A robot arm turns on a hollow reducer whose output stands still. This part joins that output to the fixed base below. Heights count from the base's top face.

- Base: bore 288, 8 deep; twelve M12 threads on a 320 circle, the first at 15°; a 12 mm dowel at (0, 160).
- Reducer output: 226 across, its face at 24; twelve M12 threads on a 190 circle, the first at 15°; a 10 mm dowel at 95 mm radius, on the x axis.
- The reducer's case turns round the output, 250 across, and ends at 30.
- A cable sleeve of 60 mm comes up through the middle; its 88 mm flange is held from below on a 75 circle.
- Grease passes into an 8 mm hole in the output at 66 mm radius, 60° from x, from a G1/4 fitting below.
- Peak loads: 9,800 N m of tilt, 4,900 N m of twist.
- 400 a year.

The load runs from the 190 circle out to the 320 circle, so the part is a thick ring. It is flame-cut from C45 plate, turned on both sides and drilled.

Tilt pulls the worst inner screw with 4 × 9,800 ÷ (12 × 0.19) = 17 kN, and the worst outer one with 10 kN. The middle is 30 thick and the rim 27.

A spigot 6 deep centres the disc in the base. On top, a recess 226 across and 3 deep centres the output. The rim round that recess ends at 27, which leaves 3 mm under the turning case.

The base's dowel slides in its hole, while the output's dowel is driven into the disc. Four M5 threads underneath hold the sleeve. The grease hole starts as a G1/4 thread from below and runs through at 8 mm, so the gear room above can be filled without opening the robot.

The part in build123d (millimetres):

```python
"""Swing disc."""

import math
from typing import NamedTuple
from build123d import *

class Holes(NamedTuple):
    """Round cuts that run into a face: drill, tap, tap through, ream, pocket, or seat (to size, with a lead-in). A "face" or "groove" clears depth above it."""
    face: Plane
    spots: list
    d: float
    depth: float
    kind: str = "drill"
    cored: float = 0  # the opening that is there before the cut
    pitch: float = 0  # of a thread that isn't metric coarse


class Flats(NamedTuple):
    """Rectangles with round corners, milled down to a face from depth above it."""
    face: Plane
    spots: list
    w: float
    h: float
    depth: float
    r: float = 25


class Turned(NamedTuple):
    """Steps (diameter, where it ends) from start up the axis, grooves (diameter, from, to), and the ends of outside steps at which a cone leads a seal's lip on."""
    start: float
    outside: list
    inside: list = []
    grooves: list = []
    coned: list = []


class Dowels(NamedTuple):
    """ISO 8734, twice as long as thick."""
    d: float
    spots: list


class Reducer(NamedTuple):
    """Lengths count from the face that the case's flange sits on."""
    flange_d: float
    case_d: float
    carrier_d: float
    pilot: float
    flange: float
    case: float
    out: float
    screw: int
    spots: list
    out_screw: int
    out_spots: list
    dowels: Dowels
    out_dowels: Dowels
    disc: float = 0  # the thickness of each cycloid disc
    throw: float = 0
    pin: float = 0


def up(z, x=0, y=0):
    return Plane((x, y, z), (1, 0, 0), (0, 0, 1))


def down(z, x=0, y=0):
    return Plane((x, y, z), (1, 0, 0), (0, 0, -1))


def polar(r, angle):
    return (r * math.cos(math.radians(angle)), r * math.sin(math.radians(angle)))


def ring(d, count, first=None):
    """A bolt circle; it straddles the x axis unless first is given."""
    return [polar(d / 2, (180 / count if first is None else first) + 360 * k / count) for k in range(count)]


def oblong(x0, x1, y0, y1, r=0):
    return [(x0, y0, r), (x1, y0, r), (x1, y1, r), (x0, y1, r)]


def flipped(dowels):
    """The same dowels, seen from the other side of their joint."""
    return dowels._replace(spots=[(u, -v) for u, v in dowels.spots])


def driven(face, dowels, through=0):
    """The holes that dowels are driven into."""
    return Holes(face, dowels.spots, dowels.d - DOWEL_FIT, through or dowels.d + 1, "ream")


def sliding(face, dowels, through=0):
    """The holes that slide over them."""
    return Holes(face, dowels.spots, dowels.d + DOWEL_FIT, through or dowels.d + 1, "ream")


PITCH = {3: 0.5, 4: 0.7, 5: 0.8, 6: 1, 8: 1.25, 10: 1.5, 12: 1.75, 16: 2, 20: 2.5}  # ISO 261
CLEAR = {3: 3.4, 4: 4.5, 5: 5.5, 6: 6.6, 8: 9, 10: 11, 12: 13.5, 16: 20, 20: 22}  # ISO 273, but wider for M16
G14 = 13.16
G14_PITCH = 1.337
MID = [(0, 0)]
DOWEL_FIT = 0.02  # a dowel's hole is reamed so much under where it is driven in, and over where it slides
WIDE_SLIP = 0.12
LEAD = 0.5  # lead-in chamfers
LIP_CONE = (3.5, 1.8)  # DIN 3760: length, and rise
SWING_UNDER_SCREWS = [polar(137.5, end + a) for end in (0, 180) for a in range(-36, 37, 24)]  # the screws of the reducer's case, which this part doesn't touch
SWING = Reducer(300, 250, 226, 16, 22, 48, 54, 12, SWING_UNDER_SCREWS, 12, ring(190, 12), Dowels(10, [polar(137.5, 156)]), Dowels(10, [(95, 0)]))
DISC_SCREWS = ring(320, 12)
DISC_DOWELS = Dowels(12, [(0, 160)])
DISC_T = 27
SWING_DISC = Turned(-6, [(288 - WIDE_SLIP, 0), (346, DISC_T)], [(60, DISC_T - 3), (SWING.carrier_d, DISC_T)])
SLEEVE_SCREWS = ring(75, 4)
GREASE_WAY, GREASE_WAY_D = polar(66, 60), 8  # through the disc and the reducer's carrier: the gear room is filled and drained from below
DISC_CUTS = {
    "rim holes": Holes(up(DISC_T), DISC_SCREWS, CLEAR[12], DISC_T),
    "carrier holes": Holes(down(SWING_DISC.start), SWING.out_spots, CLEAR[12], 30),
    "base dowel": sliding(up(DISC_T), DISC_DOWELS, DISC_T),
    "carrier dowel": driven(up(DISC_T - 3), flipped(SWING.out_dowels), DISC_T - 3 - SWING_DISC.start),
    "sleeve screws": Holes(down(SWING_DISC.start), SLEEVE_SCREWS, 5, 12, "tap"),
    "grease port": Holes(down(SWING_DISC.start, *GREASE_WAY), MID, G14, 10, "tap", pitch=G14_PITCH),
    "grease way": Holes(down(SWING_DISC.start, *GREASE_WAY), MID, GREASE_WAY_D, 30),
}


def outline(points, plane=Plane.XY):
    """A sketch through corners (u, v) or (u, v, radius)."""
    edges, ends = [], []
    if sum(a[0] * b[1] - a[1] * b[0] for a, b in zip(points, points[1:] + points[:1])) < 0:
        points = points[::-1]
    for k, corner in enumerate(points):
        before, here, after = (Vector(*p[:2]) for p in (points[k - 1], corner, points[(k + 1) % len(points)]))
        a, b, r = (before - here).normalized(), (after - here).normalized(), sum(corner[2:])
        half = math.radians(a.get_angle(b)) / 2
        ends.append((here + a * (r / math.tan(half)), here + b * (r / math.tan(half))))
        edges.append([Edge.make_three_point_arc(ends[k][0], here + (a + b).normalized() * (r / math.sin(half) - r), ends[k][1])] if r else [])
    for k, (_, end) in enumerate(ends):
        edges[k].append(Edge.make_line(end, ends[(k + 1) % len(ends)][0]))
    return plane * Face(Wire(sum(edges, [])))


def spun(profile, plane=Plane.XY):
    """A profile (radius, height) revolved about the plane's normal."""
    return plane * Solid.revolve(outline(profile, Plane.XZ), 360, Axis.Z)


def rod(d, z0, z1, plane=Plane.XY):
    return Solid.make_cylinder(d / 2, z1 - z0, plane.offset(z0))


def stepped(start, steps, side, lead=LEAD, coned=()):
    """The line (radius, height) along steps, with a chamfer on each edge; side is 1 outside and -1 in a bore."""
    line, radii = [], [None] + [d / 2 for d, _ in steps] + [None]
    for k, (z0, (d, z1)) in enumerate(zip([start] + [z for _, z in steps], steps)):
        low, high = (other is None or (d / 2 - other) * side > 1.5 * lead and d > 10 for other in (radii[k], radii[k + 2]))
        (run0, rise0), (run1, rise1) = (LIP_CONE if z in coned else (lead, lead) for z in (z0, z1))
        line += [(d / 2 - side * rise0, z0), (d / 2, z0 + run0)] if low else [(d / 2, z0)]
        line += [(d / 2, z1 - run1), (d / 2 - side * rise1, z1)] if high else [(d / 2, z1)]
    return line


def lathe_lines(sizes):
    """The outside and the bore of a turned piece."""
    end = sizes.outside[-1][1]
    lead = LEAD if min(d for d, _ in sizes.outside) > 40 else 0.3
    bore = stepped(sizes.start, sizes.inside, -1, lead) or [(0, sizes.start), (0, end)]
    if bore[-1][1] < end:
        bore[-2:] = [(bore[-2][0], bore[-1][1]), (0, bore[-1][1]), (0, end)]
    return stepped(sizes.start, sizes.outside, 1, lead, sizes.coned), bore


def is_inner(sizes, groove):
    """A groove at the floor of a bore's first step is chip room for the broach."""
    return bool(sizes.inside) and groove[2] == sizes.inside[0][1]


def turned(sizes):
    outside, bore = lathe_lines(sizes)
    with BuildPart() as piece:
        revolve(outline(outside + bore[::-1], Plane.XZ), Axis.Z)
        for groove in sizes.grooves:
            d, z0, z1 = groove
            add(rod(d, z0, z1) if is_inner(sizes, groove) else spun(oblong(d / 2, d, z0, z1)), mode=Mode.SUBTRACT)
    return piece.part


def tap_drill(cut):
    """A thread's core diameter, and how deep that is drilled."""
    pitch = cut.pitch or PITCH[cut.d]
    return {8: 6.8, 12: 10.2}.get(cut.d, round(cut.d - pitch, 1)), cut.depth + 2 * pitch * (cut.kind == "tap")


def cutter(cut):
    """The room that one cut leaves, with its face on z = 0."""
    if isinstance(cut, Flats):
        return Solid.extrude(outline(oblong(-cut.w / 2, cut.w / 2, -cut.h / 2, cut.h / 2, cut.r)), (0, 0, cut.depth))
    r = cut.d / 2
    if cut.kind == "seat":
        return spun([(0, -cut.depth), (r, -cut.depth), (r, -LEAD), (r + LEAD, 0), (0, 0)])
    if cut.kind == "tap":
        core, deep = tap_drill(cut)
        return spun([(0, -deep), (core / 2, -deep), (core / 2, -cut.depth), (r, -cut.depth), (r, 0), (0, 0)])
    return rod(cut.d, 0, cut.depth) if cut.kind in ("face", "groove") else rod(cut.d, -cut.depth, 0)


def on(face, spots=MID, lift=0):
    """Places on a plane or in a frame."""
    frame = face.location if isinstance(face, Plane) else face
    return [frame * Pos(u, v, lift) for u, v in spots]


def machine(*cuts):
    """Takes the cuts out of the piece that is being built."""
    add([place * room for cut in cuts for room in [cutter(cut)] for place in on(cut.face, cut.spots)], mode=Mode.SUBTRACT)


with BuildPart() as plate:
    add(turned(SWING_DISC))
    machine(*DISC_CUTS.values())

result = plate.part
```
